Each stator tooth needs an insulator on both ends to carry the coil over the edge of the steel. That makes 24 a motor and 480,000 a year.

Measure radii from the motor axis and heights from the stack's end face. The tooth is 10 mm wide and runs from radius 41 at its shoe to 54 at the yoke; teeth are 30° apart. Paper slot liners stand 4 mm out of the stack along both flanks. The coil is 82 turns of wire, 0.83 mm over the enamel. Its head builds up 4.2 mm near the shoe and 7.4 mm near the yoke. A winding needle must pass between neighbouring teeth with at least 3 mm of lane. A flat ring board will lie 13 mm above the stack. Afterwards everything is cast in resin between radii 39.5 and 56.5. Expect about 100 °C, and mains voltage on the wire.

480,000 small insulating pieces a year, with wire pulled tight round them, suit injection moulding. PBT with 30 % glass stays stiff at 100 °C, and the grade is flame retardant.

The piece is a saddle as wide as the tooth and 5 mm high, so the 4 mm paper cuffs lap its flanks and place it sideways. Its top edges are rounded to 1 mm for the wire. Two cheeks, 1.2 mm thick, hold the coil's head between radii 41 and 54. They are 13 mm high: saddle and winding come to 12.4 mm at most, and the ring board can rest on the cheeks.

The inner cheek is 17 mm wide, which leaves about 4 mm to the next one for the needle. The outer cheek has more room and is 21 mm. Two pockets from the stack side core the saddle to 1.2 mm walls, and to 1.8 mm at its two ends, where the cheeks join it. Cooling time goes with the square of the wall, so the ends take over twice as long as the rest, but no thick lump is left. The parting line lies at the stack's end face.

The model, in FreeCAD:

```python
"""Tooth insulator. A cored saddle on the tooth's end, which the cuffs of two liners locate and overlap."""

import math

import FreeCAD as App
import Part
from FreeCAD import Vector

TOOTH_W = 10
SHOE_R = 41
YOKE_R = 54
SADDLE, SADDLE_WALL, CHEEK_T, CHEEK_H, CHEEK_W = 5, 1.2, 1.2, 13, (17, 21)
COIL_BEND = 1


def outline(x, length, width, z, radius=0):
    """A rectangle centred on (x, 0) at height z, with round corners if it has a radius."""
    a, b = length / 2 - radius, width / 2 - radius
    corners = [Vector(x + a, b, z), Vector(x - a, b, z), Vector(x - a, -b, z), Vector(x + a, -b, z)]
    if not radius:
        return Part.makePolygon(corners + corners[:1])
    arcs = [
        Part.makeCircle(radius, corner, Vector(0, 0, 1), 90 * i, 90 * (i + 1))
        for i, corner in enumerate(corners)
    ]
    edges = []
    for arc, following in zip(arcs, arcs[1:] + arcs[:1]):
        edges += [arc, Part.makeLine(arc.Vertexes[-1].Point, following.Vertexes[0].Point)]
    return Part.Wire(edges)


def tapered_block(x, length, width, height, taper, radius=0):
    """A block on z = 0 whose sides lean inwards by the taper angle."""
    inset = height * math.tan(math.radians(taper))
    bottom = outline(x, length, width, 0, radius)
    top = outline(x, length - 2 * inset, width - 2 * inset, height, radius - inset if radius else 0)
    return Part.makeLoft([bottom, top], True, True)


def top_edges(shape, height):
    return [e for e in shape.Edges if e.BoundBox.ZMin > height - 0.01]


def cheeks():
    """The two walls that hold a coil's end, on the shoe and on the yoke."""
    return [
        tapered_block(x, CHEEK_T, width, CHEEK_H, 0.6)
        for x, width in zip((SHOE_R - CHEEK_T / 2, YOKE_R + CHEEK_T / 2), CHEEK_W)
    ]


length, middle = YOKE_R - SHOE_R, (SHOE_R + YOKE_R) / 2

insulator = tapered_block(middle, length + CHEEK_T, TOOTH_W, SADDLE, 1)
bends = [e for e in top_edges(insulator, SADDLE) if e.BoundBox.XLength > length]
insulator = insulator.makeFillet(COIL_BEND, bends)
insulator = insulator.multiFuse(cheeks()).removeSplitter()

for x in (middle - length / 4, middle + length / 4):
    core_h = SADDLE - SADDLE_WALL
    core = tapered_block(x, length / 2 - SADDLE_WALL, TOOTH_W - 2 * SADDLE_WALL, core_h, 1, 0.8)
    core = core.makeFillet(0.4, top_edges(core, core_h))
    insulator = insulator.cut(core)

result = insulator
Part.show(result)
```
